We need the middle shaft of a two-stage gearbox. It takes torque from a bevel wheel and drives a helical wheel at a ratio of 4. Positions are along the shaft from the gearbox's mid-plane.

- Two tapered bearings, bore 25, width 16.25: inner faces at -32 and +32. The covers leave room to ±51.
- Helical wheel: 64 teeth, normal module 2, left-hand helix 12.7°, profile shift -0.2, 32 wide, centred at -14, its axis 82 mm away.
- Bevel wheel: bore 28, hub from +10 to +32, key 8 x 7 x 18. A loose ring 6 mm long stands before it, from +4.

Peak torque is 72 Nm, both ways, at up to 1,200 rpm in splash oil. The shop hobs and hardens but cannot grind flanks. Yearly need: 400.

A ratio of 4 against 64 teeth means 16 teeth, with a root diameter of only 28.6 mm. A separate pinion would have no wall left over a useful shaft, so the teeth are cut into the shaft itself.

It is turned from 16MnCr5, hobbed, case hardened, and ground on its seats. The flanks stay as hobbed, thinned by 0.08 mm to allow for the quench.

The bevel wheel's seat is 28.04 mm, a press fit that still lies under the tooth roots, so the hob runs out over it without touching. At 72 Nm the torsion there is 17 MPa before the keyway.

The teeth are 36 mm long against the wheel's 32, which leaves 2 mm at each end for shimming. Their left end is the shoulder for one bearing. The 28 mm seat stops 0.5 mm short of the other bearing, so that bearing rests on the wheel's hub and not on the shaft. The whole shaft is 96 mm long.

CAD program (build123d, mm):

```python
"""Intermediate shaft."""

from math import acos, atan, cos, degrees, pi, radians, sin, tan
from build123d import *

SEAT = 0.01
TIGHT = 0.02  # on the radius of a press fit
LEAD_IN = 0.5
MIDDLE_BEARING = (25, 52, 16.25, 13)
BEVEL_KEY = (8, 7, 18, 4, 3.3)


def polar(radius, angle, centre=(0, 0)):
    return centre[0] + radius * cos(radians(angle)), centre[1] + radius * sin(radians(angle))


CENTRES = 82  # from the output shaft to the intermediate shaft
MIDDLE_CONE_X = 32
MODULE, PRESSURE_ANGLE, PINION_TEETH, WHEEL_TEETH, SHIFT, BACKLASH = 2, 20, 16, 64, 0.2, 0.08
HELIX = degrees(acos(MODULE * (PINION_TEETH + WHEEL_TEETH) / 2 / CENTRES))
PINION_FACE = 36
MESH_X = -MIDDLE_CONE_X + PINION_FACE / 2


def pitch_radius(teeth):
    return teeth * MODULE / 2 / cos(radians(HELIX))


PINION_TIP = pitch_radius(PINION_TEETH) + MODULE * (1 + SHIFT)
BEVEL_BORE = 28
BEVEL_HUB_FRONT = 10
MIDDLE_END, MIDDLE_R = 48, MIDDLE_BEARING[0] / 2 + SEAT
TEETH_END = MESH_X + PINION_FACE / 2
BEVEL_KEY_X = (BEVEL_HUB_FRONT + MIDDLE_CONE_X) / 2
MIDDLE_PROFILE = [
    (0, -MIDDLE_END), (MIDDLE_R, -MIDDLE_END, 1), (MIDDLE_R, -MIDDLE_CONE_X), (PINION_TIP, -MIDDLE_CONE_X), (PINION_TIP, TEETH_END),
    (BEVEL_BORE / 2 + TIGHT, TEETH_END), (BEVEL_BORE / 2 + TIGHT, MIDDLE_CONE_X - 0.5, LEAD_IN), (MIDDLE_R, MIDDLE_CONE_X - 0.5),
    (MIDDLE_R, MIDDLE_END, 1), (0, MIDDLE_END)]


def chamfered(profile):
    """The corners (r, z) of a turned profile; a third number breaks that corner by so much."""
    points = []
    for before, corner, after in zip(profile[-1:] + profile, profile, profile[1:] + profile[:1]):
        here = Vector(*corner[:2])
        if len(corner) == 2:
            points.append(corner)
        else:
            points += [tuple(here + (Vector(*other[:2]) - here).normalized() * corner[2])[:2] for other in (before, after)]
    return points


def section(profile):
    """The half section of a turned piece, to be revolved about Z."""
    with BuildSketch(Plane.XZ) as half:
        with BuildLine():
            Polyline(*chamfered(profile), close=True)
        make_face()
    return half.sketch


def band_section(inner, outer, start, width):
    return section([(inner, start), (outer, start), (outer, start + width), (inner, start + width)])


def key_outline(key, radius, z, side=1):
    """A keyway's outline on its floor, in a shaft along Z; it opens toward +x, or -x."""
    with BuildSketch(Plane((side * (radius - key[3]), 0, z), x_dir=(0, 0, 1), z_dir=(side, 0, 0))) as outline:
        SlotOverall(key[2], key[0])
    return outline.sketch


def helical_teeth(teeth, shift, hand, middle, face):
    """Involute helical teeth along Z; at the middle of the face a tooth lies on +x. hand: 1 right, -1 left."""
    r = pitch_radius(teeth)
    pressure = atan(tan(radians(PRESSURE_ANGLE)) / cos(radians(HELIX)))
    base, tip, root = r * cos(pressure), r + MODULE * (1 + shift), r - MODULE * (1.25 - shift)
    half = (pi / 2 + 2 * shift * tan(radians(PRESSURE_ANGLE))) / teeth - BACKLASH / 2 / r + tan(pressure) - pressure
    start = max(base, root + 0.3 * MODULE)
    flank = [(q, degrees(half - tan(acos(base / q)) + acos(base / q))) for q in (start + (tip - start) * (k / 5) ** 1.5 for k in range(6))]
    twist, pitch = hand * degrees(face * tan(radians(HELIX)) / r), 360 / teeth
    with BuildSketch(Plane.XY.offset(middle - face / 2)) as outline:
        with BuildLine():
            for a in (k * pitch - twist / 2 for k in range(teeth)):
                Spline(*[polar(q, a - h) for q, h in flank])
                ThreePointArc(polar(tip, a - flank[-1][1]), polar(tip, a), polar(tip, a + flank[-1][1]))
                Spline(*[polar(q, a + h) for q, h in flank])
                ThreePointArc(polar(start, a + flank[0][1]), polar(root, a + pitch / 2), polar(start, a + pitch - flank[0][1]))
        make_face()
    return Solid.extrude_linear_with_rotation(outline.sketch.face(), (0, 0, middle - face / 2), (0, 0, face), twist)


with BuildPart() as shaft:
    revolve(section(MIDDLE_PROFILE), Axis.Z)
    revolve(band_section(0, PINION_TIP + 1, -MIDDLE_CONE_X, PINION_FACE), Axis.Z, mode=Mode.SUBTRACT)
    add(helical_teeth(PINION_TEETH, SHIFT, 1, MESH_X, PINION_FACE))
    extrude(key_outline(BEVEL_KEY, BEVEL_BORE / 2, BEVEL_KEY_X), 10, mode=Mode.SUBTRACT)

result = shaft.part
```
